A robot's sealed control case stands inside a pedestal. Its power electronics shed over 1 kW through cooling fins that stick out of the back wall. This part leads cooling air past them.

Datum: outer face of the back wall, heights from the case's underside.
- The case is 910 high and 247 deep.
- Fins reach 137 behind the wall and are 256 wide, at heights 443 to 677 and 811 to 849.
- Two separate side plates, 304 apart and centred on the fins, close the sides.
- Two fans, 120 square with holes at ±52.5, blow 280 m³/h upward from below the fins. They must be changeable from below.
- The air leaves forward over the case's roof.
- A frame rail crosses at height 972, and cables hang 198 behind the wall.
- Joints to the case must be airtight.
- 1,000 a year.

The air needs a floor, a back and a roof, and one strip of sheet gives all three with two bends. It is 1.5 mm DC01 steel, laser-cut and bent, 304 wide to fit between the side plates, and weldable to the case and the side plates.

The back stands 150 behind the wall, which leaves 11.5 mm between its inside and the fin tips, so most of the air passes between the fins. The roof lies at 966, just under the rail. Above the case that leaves a channel 54.5 high, where 280 m³/h flows at 0.078 / (0.304 × 0.0545) = 4.7 m/s.

The floor lies at 385, so the air has over 55 mm to spread before it meets the first fins. It has two 112 mm openings, 164 apart, and eight 6 mm holes for M4 rivet nuts. The fans then screw on from below, and nobody has to reach inside.

The part in CadQuery (millimetres):

```python
"""Air duct."""

import cadquery as cq


def grid(xs, ys):
    return [(x, y) for x in xs for y in ys]


def both(half):
    return -half, half


CASE_DEPTH = 247
DUCT_WIDTH = 304
DUCT_DEPTH = 150
DUCT_FLOOR = 385
DUCT_ROOF = 966
DUCT_T = 1.5
FAN = 120
FAN_SPOTS = grid(both(52.5), both(52.5))
FAN_PLACES = grid([DUCT_DEPTH / 2], both(82))


def shifted(spots, by):
    return [(x + by[0], y + by[1]) for x, y in spots]


RIVET_NUT = {4: 6, 5: 7, 6: 9}
FAN_NUTS = [spot for at in FAN_PLACES for spot in shifted(FAN_SPOTS, at)]

BEND_INNER = DUCT_T
BEND_OUTER = BEND_INNER + DUCT_T

# Bent sheet, as wide to one side of y = 0 as to the other
duct = (
    cq.Workplane("XZ")
    .moveTo(CASE_DEPTH, DUCT_ROOF)
    .lineTo(-DUCT_DEPTH + BEND_OUTER, DUCT_ROOF)
    .tangentArcPoint((-BEND_OUTER, -BEND_OUTER))
    .lineTo(-DUCT_DEPTH, DUCT_FLOOR + BEND_OUTER)
    .tangentArcPoint((BEND_OUTER, -BEND_OUTER))
    .lineTo(0, DUCT_FLOOR)
    .lineTo(0, DUCT_FLOOR + DUCT_T)
    .lineTo(-DUCT_DEPTH + BEND_OUTER, DUCT_FLOOR + DUCT_T)
    .tangentArcPoint((-BEND_INNER, BEND_INNER))
    .lineTo(-DUCT_DEPTH + DUCT_T, DUCT_ROOF - BEND_OUTER)
    .tangentArcPoint((BEND_INNER, BEND_INNER))
    .lineTo(CASE_DEPTH, DUCT_ROOF - DUCT_T)
    .close()
    .extrude(DUCT_WIDTH / 2, both=True)
)

# Fan openings and the rivet nuts of the fan screws, through the floor
fan_holes = (
    cq.Workplane("XY", origin=(-DUCT_DEPTH, 0, DUCT_FLOOR - 0.5))
    .pushPoints(FAN_PLACES)
    .circle((FAN - 8) / 2)
    .extrude(DUCT_T + 1)
)
nut_holes = (
    cq.Workplane("XY", origin=(-DUCT_DEPTH, 0, DUCT_FLOOR - 0.5))
    .pushPoints(FAN_NUTS)
    .circle(RIVET_NUT[4] / 2)
    .extrude(DUCT_T + 1)
)

result = duct.cut(fan_holes).cut(nut_holes)
```
